A carriage in a recliner drive slides on this rail, which also houses the wiring. Measure from the rail's gearbox end and from the screw's axis.

The gearbox, end cap and carriage all fit an outline 33 mm wide, from 3.5 to 21 mm behind the axis, and 332.7 mm long. The carriage's nut, 19 mm in diameter on the axis, dips into the rail along its whole travel. In each gearbox half a key 2.9 mm wide crosses the rail's flank, centred 6.7 mm from the end and reaching 1.5 mm in.

Inside goes a strip 29.7 wide and 1 thick, its rear face 18.2 mm behind the axis, with rivet heads 1.2 mm high beneath it. The cap brings two 3.5 mm tapping screws, 7 mm behind the axis and 13 mm to either side.

If a limit switch fails, the carriage pulls on the rail with 2,000 N. Indoors, with lint; 200,000 a year.

One constant section has to guide a slide, hold a strip and take two screws, so I extrude it in 6063-T6 and saw it to length. Anodising gives the carriage a hard surface to run on.

The section is a channel with 1.5 mm walls. Its front lips are 3.5 mm thick and leave a mouth of 21 mm for the 19 mm nut. Behind the lips run two screw ports of 2.8 mm, open over 60 degrees, because a closed bore would need a mandrel in the die. The strip's grooves are 1.3 mm wide and stand 1.3 mm off the floor, which clears the rivet heads.

The only machining is a slot through each flank, 3 mm wide and 1.7 mm deep, for the keys. About 90 mm2 of section is left there, so 2,000 N gives some 22 MPa of plain tension. The nut's force acts on the screw's axis, though, 14 mm in front of that section's centroid, and the bending adds up to 70 MPa at the lips. That makes some 92 MPa at most, against a yield strength of at least 170 MPa.

CAD program (FreeCAD, mm):

```python
"""Rail."""

import FreeCAD as App
import Part
from FreeCAD import Vector

PILOT_D = 2.8
SOCKET_X = 71
KEY_X, KEY_W, KEY_DEPTH = 78, 3, 1.7  # a slot across each flange of the rail
RAIL_X0, RAIL_X1 = SOCKET_X + 0.3, 404
RAIL_L = RAIL_X1 - RAIL_X0
RAIL_BACK, RAIL_LIP, RAIL_HALF, RAIL_WALL, RAIL_R, RAIL_MOUTH = -21, -3.5, 16.5, 1.5, 2, 10.5
PORT_Y, PORT_Z, PORT_R = -7, 13, 3
STRIP_Y = -18.2
STRIP_T = 1
GROOVE_Z = 13.4
X_DIR = Vector(1, 0, 0)


def long_edges(shape, y):
    return [e for e in shape.Edges
            if abs(e.Length - RAIL_L) < 1e-3 and abs(e.CenterOfMass.y - y) < 1e-3]


def rail_half():
    inner, floor = RAIL_HALF - RAIL_WALL, RAIL_BACK + RAIL_WALL
    groove_top = STRIP_Y + STRIP_T + 0.3
    points = [(RAIL_BACK, 0), (RAIL_BACK, RAIL_HALF), (RAIL_LIP, RAIL_HALF), (RAIL_LIP, RAIL_MOUTH), (PORT_Y, RAIL_MOUTH), (PORT_Y, inner),
              (groove_top + 1.2, inner), (groove_top + 1.2, GROOVE_Z), (groove_top, GROOVE_Z), (groove_top, inner),
              (STRIP_Y, inner), (STRIP_Y, GROOVE_Z), (floor, GROOVE_Z), (floor, 0)]  # the strip's groove
    profile = Part.makePolygon([Vector(0, y, z) for y, z in points + points[:1]])
    half = Part.Face(profile).extrude(Vector(RAIL_L, 0, 0))
    half = half.makeFillet(RAIL_R, [e for e in long_edges(half, RAIL_BACK)
                                    if abs(e.CenterOfMass.z - RAIL_HALF) < 1e-3])
    half = half.makeFillet(0.8, long_edges(half, RAIL_LIP))

    # screw port, open over 60 degrees
    port = Vector(0, PORT_Y, PORT_Z)
    half = half.fuse(Part.makeCylinder(PORT_R, RAIL_L, port, X_DIR))
    half = half.cut(Part.makeCylinder(PILOT_D / 2, RAIL_L, port, X_DIR))
    opening = Part.makeBox(RAIL_L, PORT_R + 1, PILOT_D / 2, Vector(0, 0, -PILOT_D / 4))
    opening.rotate(Vector(0, 0, 0), X_DIR, 215)
    opening.translate(port)
    return half.cut(opening).removeSplitter()


half = rail_half()
rail = half.fuse(half.mirror(Vector(0, 0, 0), Vector(0, 0, 1))).removeSplitter()
for z in (RAIL_HALF, -RAIL_HALF):
    corner = Vector(KEY_X - RAIL_X0 - KEY_W / 2, 1.5 * RAIL_BACK, z - KEY_DEPTH)
    rail = rail.cut(Part.makeBox(KEY_W, -3 * RAIL_BACK, 2 * KEY_DEPTH, corner))

result = rail.removeSplitter()
Part.show(result)
```
